Staff open a small door in the side of a robot daily to reach a filter, in gloves and without tools, and nothing may stick out of the wall. The opening is 84 mm wide and 104 mm high in a wall 3 mm thick; from its middle on the outer face, x rearward, the door turns by up to 126° on 3 mm pins in bores on an upright axis at x 28, 6.5 mm inward, whose bosses face it 52.2 mm above and below the middle with a 1 mm O-ring to be squeezed at each. A magnet of 6 × 2 mm waits 3 mm inward at x 4, 45 mm below the middle, the surface is wiped with disinfectant, and 200 are made yearly.

With nothing allowed to stick out, the door has to open by a push or by a recess. The pivot lies ahead of the rear edge, so pressing the 12.2 mm strip behind it swings the front out. An upright slot of 24 × 20 mm at x −18 is a second grip; a gloved fingertip is some 15 mm thick and would not enter a width of 7 mm.

The leaf is 81.6 × 102.8 mm and 3 mm thick, flush with the wall. The gap is 0.6 mm, but 1.8 mm at the rear. There the edge swings inward on an arc; with 0.6 mm it would strike the wall's inner corner. Even with 1.3 mm it would pass too close: the leaf's outer edge would run 14.27 mm from the axis and that corner lies at 14.43 mm, and paint and the print's usual ±0.3 mm can use up the 0.16 mm between them. With 1.8 mm the edge runs 13.82 mm from the axis, which leaves 0.6 mm.

Two lugs, 8 mm long, hold the pins, which are glued into 3.1 mm holes. They end 51.4 mm from the middle, which leaves 0.8 mm for each 1 mm O-ring. The magnet's pocket is 2 mm deep and leaves a closed 1 mm skin outside.

Leaf and lugs are printed together in PA12 powder and painted white.

The part in CadQuery (millimetres):

```python
"""Flap. It swings out when the strip behind its pivot is pressed, or by its slot."""

import cadquery as cq

WALL = 3
FLAP = (84, 104)
FLAP_GAP = 0.6
FLAP_SLOT = (-18, 0)
FLAP_PIVOT = (FLAP[0] / 2 - 14, -6.5)
FLAP_CATCH = (4, 7 - FLAP[1] / 2)
FLAP_LUG = FLAP[1] / 2 - FLAP_GAP

flap = (
    cq.Workplane("XY")
    .pushPoints([((FLAP_GAP - 1.8) / 2, 0)])  # the rear edge swings inward and needs the wider gap
    .rect(FLAP[0] - FLAP_GAP - 1.8, 2 * FLAP_LUG)
    .extrude(-WALL)
    .edges("|Z")
    .fillet(2.6)
    .pushPoints([FLAP_SLOT])
    .slot2D(24, 20, 90)  # for a gloved fingertip
    .cutThruAll()
)

# lugs
x, z = FLAP_PIVOT
lug = (
    cq.Workplane("XZ", origin=(0, 8 - FLAP_LUG, 0))
    .moveTo(x - 3.5, z + 4)
    .lineTo(x - 3.5, z)
    .threePointArc((x, z - 3.5), (x + 3.5, z))
    .lineTo(x + 3.5, z + 4)
    .close()
    .moveTo(x, z)
    .circle(1.55)
    .extrude(8)
)
flap = flap.union(lug).union(lug.mirror("XZ"))

catch = cq.Workplane("XY", origin=(*FLAP_CATCH, -WALL)).circle(3.05).extrude(2)
result = flap.cut(catch)
```
